- Hangs from a pump's inlet hub and carries the fixed half of a magnetic bearing, plus a safety bearing.
- Depths are below the hub's underside. The hub has a 12 mm H7 hole, 13 mm deep upward. A vented M5 screw comes down it to 0.5 mm above the underside and pulls the post up; four M4 jack screws at 11 mm radius push it down.
- Six magnet rings, 23 x 17 x 2.5 mm, lie from 19.8 to 34.8. An M16 x 1 nut holds them from below; its lip, 9.5 mm inside, lies 0.5 mm under the safety bearing.
- The safety bearing, 11 mm outside and 5 mm high, lies from 36.8 to 41.8. A 4.7 mm shaft tip passes through it up to 22.5.
- The rotor surrounds the magnets with a 24 mm bore and ends at 11.
- The magnets push the post up with an estimated 68 N.
- Vacuum, with bakes from 15 to 100 °C. The magnets hardly expand.
- 3,000 a year.

Height and squareness must be adjustable, so the post slides rather than seats. Its 11.99 mm spigot guides it in the hub, and a 30 mm flange stops 1.3 mm short of the underside to give the four jack screws a face. The M5 thread in the spigot takes 11 mm of the pull screw; the two sets lock against each other.

The magnet seat is 16.95 mm across in 17 mm rings. A bake grows it by 17 x 23e-6 x 85 = 0.033 mm, so the 0.05 mm of play keeps brittle magnets from being burst. A 23 mm shoulder above them takes the nut's clamping and stays 0.5 mm inside the rotor.

At the lower end a 10.99 mm seat grips the safety bearing when cold. In a bake the seat outgrows the steel ring by 11 x (23 - 12)e-6 x 85 = 0.010 mm, which uses up the grip, so the lip of the magnets' nut must keep the bearing in. The 9.5 mm bore above it clears the end of the shaft by 2.7 mm and is drilled on through to the screw, so no air is trapped.

I turn it in one piece from 7075-T6, which is non-magnetic and strong enough for fine threads. One axis then serves spigot, magnets and bearing.

CAD program (OpenSCAD, mm):

```openscad
// Magnet post. z = 0 is its lower end, 41.8 mm below the hub's underside, and z points up.

$fn = 96;

EDGE = 0.4;
MAGNETS = 6;
MAGNET_H = 2.5;
INNER_MAGNET = [8.5, 11.5];
SAFETY_BEARING = [2.5, 5.5, 5];
POST_L = 53.5;
POST_THREAD = 7;
POST_FLANGE_Z = 36.5;
POST_FLANGE_R = 15;
POST_SPIGOT_R = 6;
POST_TAP = 13.5;
POST_SEAT_R = INNER_MAGNET[0] - 0.025;  // leaves the post room to grow inside its magnets in a bake

// Revolves the section between two profiles, less outside grooves (root radius, middle height, width).
module turned(outside, inside, grooves = []) {
    rotate_extrude()
        difference() {
            polygon(concat(outside, [for (i = [len(inside) - 1 : -1 : 0]) inside[i]]));
            for (g = grooves)
                translate([g[0], g[1] - g[2] / 2])
                    square([4, g[2]]);
        }
}

POST_SHOULDER = POST_THREAD + MAGNETS * MAGNET_H;
POST_OUT = [
    [7.3, 0], [8, 0.7], [8, POST_THREAD + 0.5],  // M16 x 1
    [POST_SEAT_R, POST_THREAD + 0.5], [POST_SEAT_R, POST_SHOULDER],
    [INNER_MAGNET[1], POST_SHOULDER], [INNER_MAGNET[1], POST_FLANGE_Z],
    [POST_FLANGE_R, POST_FLANGE_Z], [POST_FLANGE_R, POST_FLANGE_Z + 4],
    [POST_SPIGOT_R - 0.005, POST_FLANGE_Z + 4], [POST_SPIGOT_R - 0.005, POST_L - EDGE],  // H7/g6
    [POST_SPIGOT_R - EDGE, POST_L]
];
POST_IN = [
    [SAFETY_BEARING[1] - 0.005, 0], [SAFETY_BEARING[1] - 0.005, SAFETY_BEARING[2]],
    [4.75, SAFETY_BEARING[2]], [4.75, 22], [2.1, 22],
    [2.1, POST_L - POST_TAP], [2.5, POST_L - POST_TAP], [2.5, POST_L]
];
POST_RELIEF = [7.2, POST_THREAD - 0.5, 2];

turned(POST_OUT, POST_IN, [POST_RELIEF]);
```
